A servo's output moves a toy camera through a wire hooked into this arm. The end face of the output spline is the datum; depths run down toward the case.
- Spline: 20 teeth, 4.8 mm over the tips and 4.3 mm at the roots, 3.1 mm long, acetal. The fit must have no play.
- A fixed bearing ring, 6.4 mm across, ends 3.1 mm below the datum. It takes the arm's thrust.
- A fixed cap, 2.8 mm across, stands 6 mm from the axis; its top is 2.4 mm below the datum. The arm passes over it.
- Screw: 2 × 5 mm with a 4.5 mm washer head. At least 4 mm must enter the spline.
- Wire: 0.9 mm, at a choice of radii between 5 and 12 mm.
- Sweep: within 15 mm of the axis.
- Worst torque: 0.185 N·m.
- Volume: 200,000 a year.

Acetal is stiff, slides well on the bearing ring and lets the spline socket be moulded to size. The socket is 0.02 mm tight and 3 mm deep, with a wide lead-in. Its floor seats on the spline's end, which leaves 0.1 mm to the ring.

That floor is 0.7 mm thick under a 4.7 mm counterbore, so 4.3 mm of the screw enters the spline. The 7 mm hub leaves 1.1 mm of wall outside the teeth.

The arm sits at the top of the 4.4 mm hub and is 1.9 mm thick, so it passes 1.9 mm above the fixed cap. Four 1 mm holes at 5.2, 7.3, 9.4 and 11.5 mm take the wire, and the tip reaches 13.1 mm.

At the outer hole the worst torque is 185 / 11.5 = 16 N. At the hub's edge, 8 mm inward, the arm is about 5.3 mm wide, so the bending stress is 16 × 8 / (1.9 × 5.3² / 6) = 14 MPa. The arm can therefore taper from 5.8 to 4.2 mm.

The model, in build123d:

```python
"""Horn. Z runs up from the hub's lower face, away from the case; the datum, the spline's end face, lies at Z = 3."""

from math import acos, cos, degrees, radians, sin
from build123d import *

UP = (Align.CENTER, Align.CENTER, Align.MIN)
DRAFT = 0.5
EDGE_R = 0.15
LIGHT_PRESS = 0.02
LEAD_IN = 0.3
SPLINE_TEETH, SPLINE_D, SPLINE_ROOT_D, SPLINE_L = 20, 4.8, 4.3, 3  # the 20-tooth micro servo spline
HORN_H = 4.4
HUB_D = 7
ARM_T, ARM_ROOT_W, ARM_TIP_W, ARM_BLEND_R, REACH = 1.9, 5.8, 4.2, 1, 13.1
ARM_HOLE_D, ARM_HOLES, ARM_HOLE_R, ARM_HOLE_PITCH = 1, 4, 5.2, 2.1
COUNTERBORE_D, COUNTERBORE_DEPTH = 4.7, 0.7
HORN_BORE_D = 2.2


def at_height(z):
    return Plane.XY.offset(z)


def polar(radius, angle):
    return radius * cos(radians(angle)), radius * sin(radians(angle))


def spline_outline(grow=0):
    pitch = 360 / SPLINE_TEETH
    tooth = [(SPLINE_ROOT_D, -0.4), (SPLINE_D, -0.1), (SPLINE_D, 0.1), (SPLINE_ROOT_D, 0.4)]
    with BuildSketch() as outline:
        Polygon([polar((d + grow) / 2, (k + share) * pitch) for k in range(SPLINE_TEETH) for d, share in tooth], align=None)
    return outline.sketch


def lead_in(d, z, way=1, size=LEAD_IN, at=(0, 0)):
    """The cone that chamfers the mouth of a bore at height z; the bore runs toward way."""
    with BuildPart() as cone:
        with Locations(Plane((*at, z), z_dir=(0, 0, way))):
            Cone(d / 2 + size, d / 2, size, align=UP)
    return cone.part


arm_z, tip_x = HORN_H - ARM_T, REACH - ARM_TIP_W / 2
lean = degrees(acos((ARM_ROOT_W - ARM_TIP_W) / 2 / tip_x))
root, tip = polar(ARM_ROOT_W / 2, lean), polar(ARM_TIP_W / 2, lean)
with BuildPart() as horn:
    with BuildSketch(at_height(arm_z)) as arm:
        Circle(HUB_D / 2)
        Polygon((root[0], -root[1]), (tip_x + tip[0], -tip[1]), (tip_x + tip[0], tip[1]), root, align=None)
        with Locations((tip_x, 0)):
            Circle(ARM_TIP_W / 2)
        fillet(arm.vertices().filter_by_position(Axis.X, 0, HUB_D / 2, inclusive=(False, False)), ARM_BLEND_R)
    extrude(amount=ARM_T, taper=DRAFT)
    fillet(horn.edges().group_by(Axis.Z)[-1], EDGE_R)
    with BuildSketch(at_height(arm_z)):
        Circle(HUB_D / 2)
    extrude(amount=-arm_z, taper=DRAFT)
    # The socket grips the spline, and its lead-in starts outside the teeth
    extrude(spline_outline(-LIGHT_PRESS), SPLINE_L, mode=Mode.SUBTRACT)
    add(lead_in(SPLINE_ROOT_D - 2 * LIGHT_PRESS, 0, size=(SPLINE_D - SPLINE_ROOT_D) / 2 + LEAD_IN), mode=Mode.SUBTRACT)
    with Locations((0, 0, HORN_H)):
        CounterBoreHole(HORN_BORE_D / 2, COUNTERBORE_D / 2, COUNTERBORE_DEPTH)
        with Locations([(ARM_HOLE_R + k * ARM_HOLE_PITCH, 0) for k in range(ARM_HOLES)]):
            Hole(ARM_HOLE_D / 2)

result = horn.part
```
